The stator core of an eight-pole, 1,500 rpm servo motor is a 144 mm stack that also serves as the motor's outer shell, between octagonal brackets 174 mm across flats. Design its sheet; 288 go into each motor, 1,152,000 a year. Measured from the centre, a 116 mm rotor turns inside. Four M8 tie bolts pass at 86 mm radius, at 22.5° and every 90° on. Four 10 mm knurled rods, at the same radius from 67.5°, must grip every sheet and carry 80 N m between them. The winding has 24 coil sides, each of 132 wires of 0.8 mm with paper insulation, and the wires enter from the bore. The outside meets splashed coolant under paint.

The field alternates at 100 Hz, so 0.5 mm electrical steel is thin enough, and over a million sheets a year pay for a progressive die. The strip carries a bonding varnish that joins the sheets.

The outline is an octagon 173 mm across flats, whose corners give the eight holes room outside the slots. The 117.2 mm bore leaves a 0.6 mm air gap. The 24 slots lie between parallel teeth 7.6 mm wide, so flux density stays even along a tooth. Each slot has about 160 mm² for 66 mm² of copper and its insulation. Its 2.2 mm mouth passes the wires but stays narrow towards the rotor. Behind the slots, 10.5 mm of yoke remains at the flats.

Bolt holes are 9 mm, for clearance. Rod holes are 9.95 mm, so the knurl bites.

CAD program (build123d, mm):

```python
"""Lamination."""

from math import cos, radians, tan
from build123d import *

BODY_CORNER = 5
TIE_R, TIE_ANGLE, ROD_ANGLE = 86, 22.5, 67.5  # tie bolts and spacer rods take turns in the eight corners
TIE_HOLE = 9
STACK_AF = 173
LAMINATION_T = 0.5
BORE_D, SLOTS, TOOTH_W = 117.2, 24, 7.6
SLOT_MOUTH, SLOT_SHOULDER, SLOT_TOP, SLOT_BOTTOM, SLOT_CORNER = 2.2, 0.5, 60, 76, 2
ROD_HOLE = 9.95


def slope(length, angle):
    return length * tan(radians(angle))


def outline(points, plane=Plane.XY):
    """A polygon; a third number at a corner is its radius."""
    with BuildSketch(plane) as sketch:
        corners = [p[:2] for p in points]
        if sum(a[0] * b[1] - a[1] * b[0] for a, b in zip(corners, corners[1:] + corners[:1])) < 0:
            corners.reverse()
        Polygon(*corners, align=None)
        for x, y, r in (p for p in points if len(p) == 3):
            fillet(sketch.vertices().sort_by_distance((x, y, 0))[0], r)
    return sketch.sketch


def octagon(across_flats, corner, z=0):
    with BuildSketch(Plane.XY.offset(z)) as sketch:
        RegularPolygon(across_flats / 2, 8, major_radius=False, rotation=22.5)
        fillet(sketch.vertices(), corner)
    return sketch.sketch


def slot_corners(inset=0.0, top=SLOT_TOP):
    """One side of a slot between parallel teeth, from its top to its bottom."""
    half = 180 / SLOTS
    return [(x, slope(x, half) - (TOOTH_W / 2 + inset) / cos(radians(half))) for x in (top, SLOT_BOTTOM - inset)]


def slot_punch():
    """The slot with its mouth, which runs on into the bore."""
    (x0, y0), (x1, y1) = slot_corners()
    side = [(BORE_D / 2 - 1, SLOT_MOUTH / 2), (x0 - SLOT_SHOULDER, SLOT_MOUTH / 2), (x0, y0), (x1, y1, SLOT_CORNER)]
    return [(p[0], -p[1], *p[2:]) for p in side] + side[::-1]


with BuildPart() as part:
    with BuildSketch():
        add(octagon(STACK_AF, BODY_CORNER))
        Circle(BORE_D / 2, mode=Mode.SUBTRACT)
        slot = outline(slot_punch())
        with PolarLocations(0, SLOTS):
            add(slot, mode=Mode.SUBTRACT)
        with PolarLocations(TIE_R, 4, TIE_ANGLE):
            Circle(TIE_HOLE / 2, mode=Mode.SUBTRACT)
        with PolarLocations(TIE_R, 4, ROD_ANGLE):
            Circle(ROD_HOLE / 2, mode=Mode.SUBTRACT)
    extrude(amount=LAMINATION_T)

result = part.part
```
